Vine stakes, stones and trunks brush past the inner side of a tractor's wheel legs, where a hydraulic motor's brake and speed sensor stick out. They need a removable shield.

- Datum: the steering axis, and the ground.
- The motor's end is 140 across, centred at 385 height, and reaches 274 inboard.
- The leg is a box 250 wide over its two side plates. These reach 279 inboard and end 245 above the ground.
- Each side plate has two M6 threads, 258 inboard, at 290 and 490 height.
- The leg's own back plate begins at 540, so the shield covers what lies below.
- It may stand at most 20 mm beyond the motor's end, to leave room for the row.
- A stake may push with 500 N on its middle without the motor being touched.
- Mud must be able to get out.
- Four per machine, 100 a year.

I fold a shallow pan from 3 mm S235: a face, two wings and a bottom. It is cut by laser, bent and powder-coated. The corners stay open seams, so water drains.

The face's outside is at 285 inboard, 11 beyond the motor. Less 3 mm of sheet, that leaves 8 mm of air. Taken as a strip 150 wide that spans the 258 mm between the wings and is free to turn there, the face gives about 2.5 mm under 500 N, so it stays off the motor.

The wings lie outside the leg's 250 mm. Exactly 250 apart they would have no play at all, though both parts are painted and a welded leg may come out 1 mm too wide. So they stand 252 apart inside, which makes the guard 258 wide; the screws then draw the wings in. On a leg of 250 that bows the face outward by up to 2.5 mm, so it stands at most 13.5 beyond the motor, within the 20 allowed. They overlap the side plates by 35 mm and take four M6 screws in 6.6 mm holes. The screws go in from front and rear, where the row doesn't rub on their heads.

The bottom reaches 35 mm under the side plates' feet, with 4 mm of room. It shields the motor's end from stones below, and mud falls out past its edge. The top is open and ends at 535, 5 mm under the leg's back plate.

CAD program (CadQuery, mm):

```python
"""Motor guard."""

import math
import cadquery as cq

CLEAR = {3: 3.4, 4: 4.5, 5: 5.5, 6: 6.6, 8: 9, 10: 11, 12: 13.5, 16: 17.5}
LEG_HALF = 125
LEG_FOOT = 245
LEG_BACK = 279
GUARD_T, GUARD_TOP, GUARD_U, GUARD_ZS = 3, 535, 258, (290, 490)
GUARD_HALF = LEG_HALF + 1 + GUARD_T  # 1 of play a side over the painted, welded leg; the screws draw the wings in


def bend(origin, normal, length, thickness=GUARD_T, radius=GUARD_T):
    """A quarter bend along normal, about an axis through origin, starting from +x."""
    outer, c = radius + thickness, math.sqrt(0.5)
    return (
        cq.Workplane(cq.Plane(origin, (1, 0, 0), normal))
        .moveTo(radius, 0)
        .lineTo(outer, 0)
        .threePointArc((outer * c, outer * c), (0, outer))
        .lineTo(0, radius)
        .threePointArc((radius * c, radius * c), (radius, 0))
        .close()
        .extrude(length)
    )


back, half, foot, lap = LEG_BACK + GUARD_T, GUARD_HALF, LEG_FOOT - GUARD_T - 4, GUARD_U - 14
gap, relief = 0.5, 4
outside = back + 3
setback = 2 * GUARD_T  # from a sharp outer corner to the start of its bend
seam = GUARD_T + gap  # from a sharp outer corner to the edge of an open seam
bend_x, bend_y, bend_z = outside - setback, half - setback, foot + setback

# The flat face, its lower corners relieved
face = (
    cq.Workplane("YZ", origin=(outside, 0, 0))
    .polyline([
        (-bend_y + relief, bend_z),
        (bend_y - relief, bend_z),
        (bend_y, bend_z + relief),
        (bend_y, GUARD_TOP),
        (-bend_y, GUARD_TOP),
        (-bend_y, bend_z + relief),
    ])
    .close()
    .extrude(-GUARD_T)
)

# One wing with its bend; the other is its mirror image
wing = (
    cq.Workplane("XZ", origin=(0, half, 0))
    .polyline([
        (bend_x, bend_z + relief),
        (bend_x, GUARD_TOP),
        (lap, GUARD_TOP),
        (lap, foot + seam),
        (bend_x - relief, foot + seam),
    ])
    .close()
    .extrude(GUARD_T)
    .union(bend((bend_x, bend_y, bend_z + relief), (0, 0, 1), GUARD_TOP - bend_z - relief))
)

# The skid under the motor, with its bend
skid = (
    cq.Workplane("XY", origin=(0, 0, foot))
    .polyline([
        (bend_x, -bend_y + relief),
        (bend_x, bend_y - relief),
        (bend_x - relief, half - seam),
        (lap, half - seam),
        (lap, -half + seam),
        (bend_x - relief, -half + seam),
    ])
    .close()
    .extrude(GUARD_T)
    .union(bend((bend_x, -bend_y + relief, bend_z), (0, 1, 0), 2 * (bend_y - relief)))
)

# Screw holes through both wings
screws = (
    cq.Workplane("XZ")
    .pushPoints([(GUARD_U, z) for z in GUARD_ZS])
    .circle(CLEAR[6] / 2)
    .extrude(half + 1, both=True)
)

result = face.union(wing).union(wing.mirror("XZ")).union(skid).cut(screws)
```
